An auger pushes mortar along a steel tube toward a nozzle. Its screw surface is built up from seven equal turns, joined end to end on a straight core, and this part is one of them.

- Core: 12 mm steel bar. The seven turns cover 182 mm of it.
- Tube: 34 mm bore. Leave 1 to 1.5 mm all round, since the auger is carried at its rear end only and its tip moves a little.
- The drive turns clockwise seen from behind, and must push mortar forward, away from the drive.
- Swept volume: at least 14 cm³ a turn.
- Load: at worst 2 bar on one turn's front face; 10 N·m at a jam for the whole auger.
- Abrasive, wet mortar with sand; rinsed daily.
- 28,000 pieces a year.

Seven turns over 182 mm make the pitch 26 mm. Clockwise drive that feeds forward calls for a left-hand spiral. An outside diameter of 31.5 mm leaves 1.25 mm to the tube, and the turn sweeps about 16 cm³: 666 mm² × 26 mm, less the sheet itself.

One turn can be made from a flat slit ring, laser cut and pressed to the pitch in a single stroke. That is far quicker than machining a screw from solid bar. DC01 steel takes the pressing and welds to the core; zinc goes on after welding.

The sheet is 2 mm thick. With the full 2 bar on one face, the root carries about 19 N·mm for each millimetre of its length, or 29 MPa if spread over the whole root. The turn is only stitched to the core, so the welds see more and are to be tested. The thickness also gives the rim something to wear.

The bore is 12.2 mm, so the turn slips over the core. It spans 358°, which leaves a narrow gap for the butt weld to the next turn.

The model, in FreeCAD:

```python
"""Flight."""

from math import hypot, pi
import FreeCAD as App
import Part
from FreeCAD import Vector

CORE_D = 12
FLIGHT_D = 31.5
FLIGHT_T = 2
PITCH = 26
FLIGHT_BORE, FLIGHT_ANGLE = CORE_D + 0.2, 358  # each turn is a slit ring pressed to the pitch, less a gap for its butt weld


def flight_face(r):
    """How far the flight's faces lie from its middle along the axis: the steeper the sheet, the further."""
    return FLIGHT_T / 2 * hypot(1, PITCH / (2 * pi * r))


def helical(section, angle):
    """A section in XZ, swept along the flight's helix."""
    path = Part.makeHelix(PITCH, PITCH * angle / 360, FLIGHT_D / 2, 0, True)
    points = [Vector(x, 0, z) for x, z in section]
    profile = Part.makePolygon(points + points[:1])
    return Part.Wire(path).makePipeShell([profile], True, True)


root, rim = FLIGHT_BORE / 2, FLIGHT_D / 2

result = helical([(root, -flight_face(root)), (rim, -flight_face(rim)), (rim, flight_face(rim)), (root, flight_face(root))], FLIGHT_ANGLE)
Part.show(result)
```
